Cables run through the middle of a robot's elbow, so its reducer has a hollow input shaft, 50 mm outside, on which this part sits; a motor pinion of 24 teeth, module 1.25 and 14 mm wide turns it at a quarter of the motor's speed, 75 mm between centres. The shaft has a shoulder, a 4 x 4 x 14 key and, 17 mm from the shoulder, a ball bearing of 50 x 65 x 7 whose outer ring begins at a diameter of 60. The pinion's teeth run from 1 mm short of the shoulder's face to 13 mm past it, on the bearing's side. The shaft turns at up to 730 rpm in grease with up to 17 N m either way, the reducer behind it divides play by 37, and 600 are needed a year.

Four times 24 teeth makes 96, and a tip diameter of 122.5 mm. The load is light: 17 N m at a radius of 60 is 283 N, or 19 MPa on 12 mm of width and the module, before the form factor. The teeth are therefore 2 mm narrower than the pinion's, which covers them even if the two sit slightly apart along the axis.

The bore is large for such a gear, so the hub needs care. At 58 mm it leaves 2.3 mm over the keyway and still clears the bearing's outer ring by 1 mm all round. It brings the length to 17 mm, so the gear is held between shoulder and inner ring without a spacer.

The steel is 16MnCr5, hobbed, broached and case-hardened against wear. After hardening only the bore is ground; the reducer makes the play of hobbed flanks harmless.

CAD program (CadQuery, mm):

```python
"""Elbow centre gear."""

import math
import cadquery as cq

# Parallel key, DIN 6885
key_w = 4
key_h = 4
key_sunk = 2.5

# Spur gear, 20 degrees; its teeth stand on z = 0 and its hub rises above them.
module = 1.25
teeth = 96
w = 12
bore = 50
hub_d = 58
length = 17
backlash = 0.08

keyway_reach = bore / 2 + key_h - key_sunk + 0.2

GEAR_EDGE = 0.3


def polar(r, angle):
    return r * math.cos(math.radians(angle)), r * math.sin(math.radians(angle))


def gear_teeth():
    """Involute teeth, the first on +x."""
    pitch, angle = module * teeth / 2, math.radians(20)
    base, root, tip = pitch * math.cos(angle), pitch - 1.25 * module, pitch + module
    middle = (root + tip) / 2

    def flank(r, tooth, side):
        roll = math.acos(base / r)
        half = (math.pi * module / 2 - backlash) / (2 * pitch) + math.tan(angle) - angle - math.tan(roll) + roll
        return polar(r, tooth * 360 / teeth + side * math.degrees(half))

    outline = cq.Workplane("XY").moveTo(*flank(root, 0, -1))
    for k in range(teeth):
        if k > 0:
            outline = outline.lineTo(*flank(root, k, -1))
        outline = (
            outline
            .threePointArc(flank(middle, k, -1), flank(tip, k, -1))
            .threePointArc(flank(tip, k, 0), flank(tip, k, 1))
            .threePointArc(flank(middle, k, 1), flank(root, k, 1))
        )
    return outline.close()


hub = (
    cq.Workplane("XY")
    .circle(hub_d / 2)
    .circle(bore / 2)
    .extrude(length)
    .edges("%CIRCLE")
    .chamfer(GEAR_EDGE)
)

keyway = (
    cq.Workplane("XY")
    .rect(keyway_reach, key_w, centered=(False, True))
    .extrude(length)
)

result = (
    gear_teeth()
    .extrude(w)
    .cut(cq.Workplane("XY").circle(bore / 2 + 1).extrude(w))
    .union(hub)
    .cut(keyway)
)
```
